A toothed belt (HTD 3M, 9 mm wide) drives the hollow input shaft of a robot's reducer from a 24-tooth motor pulley that has flanges on both sides, and the part wanted is the driven pulley, which slows the motor by 5:3. The shaft is 25 mm in diameter and stands 20 mm out of the reducer's housing; measured from its free end, the belt's middle lies at 5 mm, and two flats, 0.5 mm deep and 90 degrees apart, are centred at 14 mm. Torque on the shaft peaks at 1 N m, it runs at up to 3,000 rpm, and with two in each robot 400 are needed a year.

A ratio of 5:3 from 24 teeth gives 40 teeth, with a tip diameter of 37.4 mm. That leaves about 5 mm of metal between tooth root and the 25 mm bore.

The pulley is turned from aluminium 6061-T6, and the grooves are then cut along the whole 10 mm toothed width. The motor pulley's flanges already guide the belt, so this one has none, and the cutter runs out freely at both ends. Hard anodising protects the teeth from wear.

Beside the teeth is a hub of 34 mm diameter and 8 mm length. Two M4 set screws go through its 4.5 mm wall onto the shaft's flats. At the peak they carry 1/0.012 = 83 N at the flats' radius. With 18 mm of total length the pulley sits flush with the shaft's end and stays 2 mm clear of the reducer.

The model, in build123d:

```python
"""Input pulley."""

import math
from dataclasses import dataclass
from build123d import *

SEAM_TURN = -39
BASE_T = 16
SCREW_AT = (72, -72)
BRACKET_T = 5
BRACKET_H = 30
TOOTH_PITCH = 3
PITCH_LINE = 0.38
GROOVE_D = 2
GROOVE_DEPTH = 1.25
GROOVE_FLANK = 14
TEETH_W = 10
DRIVEN_TEETH = 40
PULLEY_HUB = 8
BELT_DROP = 18
INPUT_HUB_D = 34
FLAT_DEPTH = 0.5
LIFT_MOTOR_ANGLE, THETA_MOTOR_ANGLE = 77, 140
INPUT_D = 25
DECK_Z = 108
DRUM_TOP = 246
BODY = Rot(0, 0, SEAM_TURN)
TO_X = Rot(0, 90, 0)
SCREW_AXIS = BODY * Pos(*SCREW_AT)
AT_DECK = BODY * Pos(0, 0, DECK_Z)
AT_REACH_DECK = BODY * Pos(0, 0, DRUM_TOP)
STAGES = [SCREW_AXIS * Pos(0, 0, BASE_T + BRACKET_H + BRACKET_T) * Rot(0, 0, LIFT_MOTOR_ANGLE), AT_DECK * Pos(0, 0, -BRACKET_H) * Rot(0, 0, THETA_MOTOR_ANGLE), AT_REACH_DECK * Pos(0, 0, -BRACKET_H)]
AT_DRIVEN = [stage * Pos(0, 0, -BELT_DROP) for stage in STAGES]
PITCH = {2: 0.4, 2.5: 0.45, 3: 0.5, 4: 0.7, 5: 0.8, 8: 1.25}
GRUB = "ISO4026"


@dataclass
class Screws:
    """Like screws of one joint. Each place lies under a head, with the shank along its -z; grip is the length that passes before the thread."""

    name: str
    standard: str
    d: float
    length: float
    grip: float
    places: list


def radial(at, r, z, angles):
    return [at * Rot(0, 0, a) * Pos(r, 0, z) * TO_X for a in angles]


INPUT_GRUBS = Screws("Input pulley set screw", GRUB, 4, 5, 0, [p for at in AT_DRIVEN[1:] for p in radial(at, INPUT_D / 2 - FLAT_DEPTH + 5, TEETH_W + PULLEY_HUB / 2, (135, 225))])
ON, UNDER, CUT = (Align.CENTER, Align.CENTER, Align.MIN), (Align.CENTER, Align.CENTER, Align.MAX), Mode.SUBTRACT


def seen_from(at, places):
    return [at.inverse() * p for p in places]


def tap(screws, at, through=0, part=slice(None)):
    """Tapped holes: right through a wall of `through`, or blind, with two pitches of thread and two of core hole past the tip."""
    pitch = PITCH[screws.d]
    with Locations(*seen_from(at, screws.places[part])):
        Cylinder(screws.d / 2, screws.grip + through if through else screws.length + 2 * pitch, align=UNDER, mode=CUT)
        if not through:
            Cylinder((screws.d - pitch) / 2, screws.length + 4 * pitch, align=UNDER, mode=CUT)
        if screws.standard == GRUB:
            Cylinder(screws.d / 2, 5, align=ON, mode=CUT)


def half_section(outside, inside=(), start=0, edge=0.3):
    """The section of a turned piece, from steps of (diameter, up to z) that begin at z = start; its outer corners are broken by edge."""

    def stairs(steps):
        return [Vector(d / 2, z) for (d, top), low in zip(steps, (start, *(z for _, z in steps))) for z in (low, top)]

    path, points = stairs(outside) + stairs(inside or [(0, outside[-1][1])])[::-1], []
    for a, b, c in zip(path[-1:] + path, path, path[1:] + path[:1]):
        if edge and b.X and (b - a).cross(c - b).Z > 0 and min((b - a).length, (c - b).length) > 2.5 * edge:
            points += [b + (a - b).normalized() * edge, b + (c - b).normalized() * edge]
        else:
            points.append(b)
    with BuildSketch(Plane.XZ) as section:
        Polygon(*points, align=None)
    return section.sketch


def tip_d(teeth):
    return teeth * TOOTH_PITCH / math.pi - 2 * PITCH_LINE


def groove_centre(teeth):
    return tip_d(teeth) / 2 - GROOVE_DEPTH + GROOVE_D / 2


def grooves(teeth, z=0):
    gap = wrap([(0, 0, GROOVE_D / 2), (1, 0, GROOVE_D / 2 + math.sin(math.radians(GROOVE_FLANK)))])
    with BuildSketch(Plane.XY.offset(z)) as gaps:
        with PolarLocations(groove_centre(teeth), teeth, start_angle=180 / teeth):
            add(gap)
    return gaps.sketch


def free_spans(wheels, grow=0):
    """The straight stretches of a band laid anticlockwise round wheels (x, y, r); a negative r is a wheel on its back."""
    wheels, spans = [(Vector(x, y), r + grow) for x, y, r in wheels], []
    for (a, ra), (b, rb) in zip(wheels, wheels[1:] + wheels[:1]):
        out = (b - a).normalized().rotate(Axis.Z, -math.degrees(math.acos((ra - rb) / (b - a).length)))
        spans.append((a + out * ra, b + out * rb))
    return spans


def wrap(wheels, grow=0):
    """The area inside such a band."""
    spans = free_spans(wheels, grow)
    with BuildSketch() as area:
        with BuildLine():
            for (a, b), (c, _) in zip(spans, spans[1:] + spans[:1]):
                Line(a, b)
                TangentArc(b, c, tangent=b - a)
        make_face()
    return area.sketch


hole = INPUT_D
hub = INPUT_HUB_D
grubs = INPUT_GRUBS
at = AT_DRIVEN[1]

top = TEETH_W + PULLEY_HUB
with BuildPart() as p:
    revolve(half_section([(tip_d(DRIVEN_TEETH), TEETH_W), (hub, top)], [(hole, top)]), Axis.Z)
    extrude(grooves(DRIVEN_TEETH), TEETH_W, mode=CUT)
    tap(grubs, at, through=grubs.length + 2, part=slice(2))

result = p.part
```
